Inside each upper cupboard of a living-room cabinet we want a shelf for cups and small plates, 5 kg in all. It should lift out for cleaning without tools.

The cupboard is 322 mm wide between its walls. A ledge 12 mm wide runs along each wall, from 62 to 409 mm behind the cabinet's front. The back sheet stands at 410. The shut door's inner face is at 22 mm and its lock needs no room behind it. Keep the shelf thin, as the space above it is under 190 mm.

There are two cupboards in a cabinet, so 400 shelves a year. Rooms are heated, and the front edge is seen when the door is open.

With ledges on both sides the free span is only 322 - 24 = 298 mm, so a thin board will do. I take 9 mm mahogany plywood. At 7 GPa, 50 N spread over it gives 5 x 50 x 298³ / (384 x 7,000 x 21,080) = 0.12 mm of sag. Solid wood of this thickness could cup in a heated room.

The shelf is 320 mm wide, 1 mm clear of each wall, so it lifts out without binding. Pushed hard to one side, it still has 10 mm on the other ledge. Its depth of 347 mm equals the ledges' length and leaves the front 40 mm behind the door.

It is a plain rectangle with no holes, since its weight keeps it in place. It is cut on the panel saw and router, its edges are stained to match the faces, and it is lacquered.

The part in CadQuery (millimetres):

```python
"""Cupboard shelf. The origin is on its underside, in the middle of the front edge, 62 mm behind the cabinet's front; y runs to the back."""

import cadquery as cq

WIDTH = 1400
PANEL = 22
THIN_PANEL = 18
CASE_Z = 226
LOWER_H = 542
BAR_W = 676
INSIDE_X, BAR_X = WIDTH / 2 - PANEL, BAR_W / 2
FLOOR_Z = CASE_Z + PANEL
CEILING_Z = FLOOR_Z + LOWER_H
DECK_Z = CEILING_Z + PANEL
DIVIDER_X = 223
SHELF_T, SHELF_Y, SHELF_END, SHELF_PLAY, CUPBOARD_SHELF_Z = 9, 62, 409, 1, DECK_Z + 195
WIDE_SHELF_Z, NARROW_SHELF_Z = FLOOR_Z + 258, FLOOR_Z + 308
SHELF_D = SHELF_END - SHELF_Y
SHELVES = {"Cupboard": (BAR_X + THIN_PANEL, INSIDE_X, CUPBOARD_SHELF_Z, SHELF_T),  # walls, underside, thickness
           "Wide": (-INSIDE_X, DIVIDER_X - THIN_PANEL / 2, WIDE_SHELF_Z, THIN_PANEL),
           "Narrow": (DIVIDER_X + THIN_PANEL / 2, INSIDE_X, NARROW_SHELF_Z, THIN_PANEL)}
kind = "Cupboard"

left, right, _, thickness = SHELVES[kind]
shelf = cq.Workplane("XY").box(
    right - left - 2 * SHELF_PLAY, SHELF_D, thickness, centered=(True, False, False)
)

result = shelf
```
